- Backs a foam pad that cushions a robot's battery, so that the pad is pressed evenly.
- The pad is 32 × 14 mm and self-adhesive. Datum: its centre.
- On the other side, two upright ribs of the frame press on the plate. At their tips they are 1.4 mm wide and 13.6 mm high, and they stand 12 mm left and right of the centre. Their length can be matched to a plate up to 3 mm thick.
- In a fall the 62 g battery pushes with about 61 N, spread over the pad.
- 6,000 a year, dry indoor use.

Without a plate, two narrow ribs would cut into the foam and leave its middle loose. A flat plate as large as the pad, 32 × 14 mm, spreads their push.

It bends between the ribs, 24 mm apart. With 61 N spread over 32 mm, the moment in the middle is 30.5 × 12 - 1.9 × 16² / 2 = 122 N mm. At 2 mm thick that gives 122 / (14 × 2² / 6) = 13 MPa. At 1 mm it would be 52, and ABS would yield.

A flat shape doesn't deserve an injection mould at 6,000 a year, so it is cut from 2 mm ABS sheet on a steel-rule die. The corners have a 2 mm radius, which a bent rule can follow. The pad's own adhesive holds the plate, so it needs no holes.

CAD program (build123d, mm):

```python
"""Battery plate."""

import math
from functools import cache
from build123d import *

PAD = (3, 32, 14)
PAD_PLATE = 2
PAD_PLATE_R = 2
AXES = {"X": Vector(1, 0, 0), "Y": Vector(0, 1, 0), "Z": Vector(0, 0, 1)}
PLANES = {"X": Plane.YZ, "Y": Plane.XZ, "Z": Plane.XY}


def rectangles(w, h, *spots, radius=0):
    with BuildSketch(mode=Mode.PRIVATE) as sketch:
        with Locations(*(spots or [(0, 0)])):
            RectangleRounded(w, h, radius) if radius else Rectangle(w, h)
    return sketch.sketch


def pad(sketch, axis, start, end, taper=0, mode=Mode.ADD, at=Location()):
    """Extrudes a sketch along an axis from start to end; with a taper, its walls lean in toward the end."""
    way = at.x_axis.direction if axis == "X" else at.y_axis.direction if axis == "Y" else at.z_axis.direction
    way *= math.copysign(1, end - start)
    faces = (at * Pos(AXES[axis] * start) * PLANES[axis].location * sketch).faces()
    with BuildPart(mode=Mode.PRIVATE) as feature:
        extrude(faces, amount=abs(end - start), dir=way)
    neutral = Plane(faces[0].center(), z_dir=way)
    walls = lambda solid: [f for f in solid.faces() if abs(f.normal_at().dot(way)) < 0.5]
    add([solid.draft(walls(solid), neutral, taper) if taper else solid for solid in feature.solids()], mode=mode)


@cache
def make_battery_plate():
    """Spreads the push of the frame's two ribs over the whole foam pad."""
    with BuildPart() as plate:
        pad(rectangles(*PAD[1:], radius=PAD_PLATE_R), "Z", 0, PAD_PLATE)
    return plate.part


result = make_battery_plate()
```
